A safety scanner on a mobile robot must scan level: 1° of tilt moves its beam 52 mm at 3 m. This part carries the scanner on three M6 levelling studs.

Use the scanner's axis and its underside as zero. The scanner is 112 mm in diameter, weighs 0.8 kg, and has three M5 threads, 11 mm deep, on a 40 mm radius at 80°, 200° and 320°. The studs stand on a 67 mm radius at 125°, 245° and 345°. They rise from a steel shelf at −22 mm and end at +10 mm, and each has a locknut 5.2 mm high on the shelf. Adjustment must be possible with the scanner in place. Allow for a 200 N sideways knock at the scanner's top, 96 mm up. Indoors; 600 a year.

Stiffness and access to the nuts matter here, not weight. The bracket is flat 8 mm 6061-T6, laser-cut, drilled and anodised.

A disc of 54 mm radius lies just inside the scanner's edge. Three lobes of 10 mm radius reach out to the studs, so the upper nuts stand clear of the scanner and can be turned with it in place. Each stud passes a 6.6 mm hole with a nut above and below the bracket. Below, 22 − 8 − 2 · 5.2 leaves 3.6 mm for lowering.

The knock gives 19.2 N·m, or up to 216 N on the stud that stands 89 mm from the line through the other two. With 13 mm from stud to disc, a 20 mm wide lobe sees 216 · 13 / (20 · 8² / 6) = 13 MPa. Blends of 8 mm radius ease the lobes into the disc.

M5 x 16 screws from below put 8 mm of thread into the scanner. The disc has a 40 mm hole in its middle.

The part in CadQuery (millimetres):

```python
"""Lidar bracket."""

import math
import cadquery as cq

LIDAR_SCREW_R = 40
BRACKET_T, BRACKET_R, BRACKET_LOBE_R, BRACKET_BLEND, BRACKET_HOLE = 8, 54, 10, 8, 40
LEVEL_R = 67
LEVEL_ANGLES = (125, 245, 345)
CLEAR = {3: 3.4, 4: 4.5, 5: 5.5, 6: 6.6, 8: 9, 10: 11}


def polar(r, degrees):
    return (r * math.cos(math.radians(degrees)), r * math.sin(math.radians(degrees)))


def ring(d, count, start=0):
    return [polar(d / 2, start + 360 * k / count) for k in range(count)]


LEVELS, LIDAR_SCREWS = [polar(LEVEL_R, a) for a in LEVEL_ANGLES], ring(2 * LIDAR_SCREW_R, 3, 80)

# the disc's seam is turned under the first lobe, clear of the blends
bracket = (
    cq.Workplane("XY")
    .circle(BRACKET_R)
    .extrude(-BRACKET_T)
    .rotate((0, 0, 0), (0, 0, 1), LEVEL_ANGLES[0])
)
for a in LEVEL_ANGLES:
    lobe = (
        cq.Workplane("XY")
        .pushPoints([polar(LEVEL_R / 2, a)])
        .slot2D(LEVEL_R + 2 * BRACKET_LOBE_R, 2 * BRACKET_LOBE_R, a)
        .extrude(-BRACKET_T)
    )
    bracket = bracket.union(lobe)

bracket = (
    bracket.edges("|Z")
    .filter(lambda e: abs(math.hypot(e.Center().x, e.Center().y) - BRACKET_R) < 0.01)
    .fillet(BRACKET_BLEND)
)

result = (
    bracket.faces(">Z")
    .workplane(origin=(0, 0, 0))
    .pushPoints([(0, 0)])
    .hole(BRACKET_HOLE)
    .pushPoints(LEVELS)
    .hole(CLEAR[6])
    .pushPoints(LIDAR_SCREWS)
    .hole(CLEAR[5])
)
```
